Microplates on a robot's deck must stand within a fraction of a millimetre of their taught place, though a gripper sets them down slightly off. This seat holds one plate; 16 a machine, 2,400 a year.

Datum: the plate's centre.
- Plate: 127.8 x 85.5 at its foot, resting on its rim, up to 0.5 kg.
- Neighbouring seats stand at 140 and 97 pitch.
- It lies on a flat tray with M4 threads at x ±35.
- Gripper feet, 55 wide, come down against the middle of both long sides.
- A leaf spring clamped beneath sends up eight leaves, 12 wide: on the short sides at y ±24, on the long sides at x ±41. They press the plate to the middle.
- Spills are wiped out with a damp cloth.

The seat must catch a misplaced plate, then leave the last fraction to the springs. Eight upright tabs do the catching. They rise 8 mm above the floor, with bevels of 2.5 mm inside their tops, and leave 0.25 mm of play each side of the plate.

Each tab stands where a leaf comes up and is slotted 14 mm wide for it, so the leaf works between two posts of 5 mm. The tabs are 24 long. On the long sides that leaves 58 mm between them for the gripper's 55 mm feet.

The body is 136 x 94 x 10, which leaves 4 and 3 mm to its neighbours. A pocket 4 mm deep in the floor lets the plate bear on its rim only, and sinks the two countersunk screws.

Milling aluminium holds the play directly. The slots' 5.5 mm corners and the pocket's 10 mm corners allow stout cutters.

CAD program (CadQuery, mm):

```python
"""Nest."""

import cadquery as cq

CLEAR = {3: 3.4, 4: 4.5, 5: 5.5}


def both(half):
    return (-half, half)


PLATE = (127.8, 85.5)  # ANSI/SLAS 1-2004 footprint
NEST, NEST_T, NEST_PLAY, NEST_RELIEF, NEST_SCREW_XS = (136, 94), 10, 0.25, (104, 62, 4), both(35)
TAB_L, TAB_H, TAB_LEAD, TAB_XS, TAB_YS, TAB_SLOT = 24, 8, 2.5, both(41), both(24), (14, 6.5)


def countersunk(body, points, z, m):
    """For an ISO 10642 head."""
    return (
        body.copyWorkplane(cq.Workplane("XY", origin=(0, 0, z)))
        .pushPoints(points)
        .cskHole(CLEAR[m], 2.24 * m, 90)
    )


def make_nest():
    """Eight tabs with lead-ins take one ANSI/SLAS microplate; each is slotted for a leaf of the nest spring."""
    nest = cq.Workplane("XY").box(*NEST, NEST_T, centered=(True, True, False))
    for turn, k, places in ((0, 0, TAB_YS), (90, 1, TAB_XS), (180, 0, TAB_YS), (270, 1, TAB_XS)):
        inner, outer, top = PLATE[k] / 2 + NEST_PLAY, NEST[k] / 2, NEST_T + TAB_H
        for place in places:
            tab = (
                cq.Workplane("XZ", origin=(0, place, 0))
                .polyline([
                    (inner, NEST_T - 1),
                    (outer, NEST_T - 1),
                    (outer, top),
                    (inner + TAB_LEAD, top),
                    (inner, top - TAB_LEAD),
                ])
                .close()
                .extrude(TAB_L / 2, both=True)
            )
            slot = (
                cq.Workplane("XY", origin=((inner + outer) / 2, place, 0))
                .rect(outer - inner + 2 * TAB_SLOT[1], TAB_SLOT[0])
                .extrude(top)
                .edges("|Z")
                .fillet(5.5)
            )
            nest = nest.union(tab.rotate((0, 0, 0), (0, 0, 1), turn))
            nest = nest.cut(slot.rotate((0, 0, 0), (0, 0, 1), turn))
    relief = (
        cq.Workplane("XY", origin=(0, 0, NEST_T - NEST_RELIEF[2]))
        .rect(*NEST_RELIEF[:2])
        .extrude(NEST_RELIEF[2])
        .edges("|Z")
        .fillet(10)
    )
    nest = nest.cut(relief)
    return countersunk(nest, [(x, 0) for x in NEST_SCREW_XS], NEST_T - NEST_RELIEF[2], 4)


result = make_nest()
```
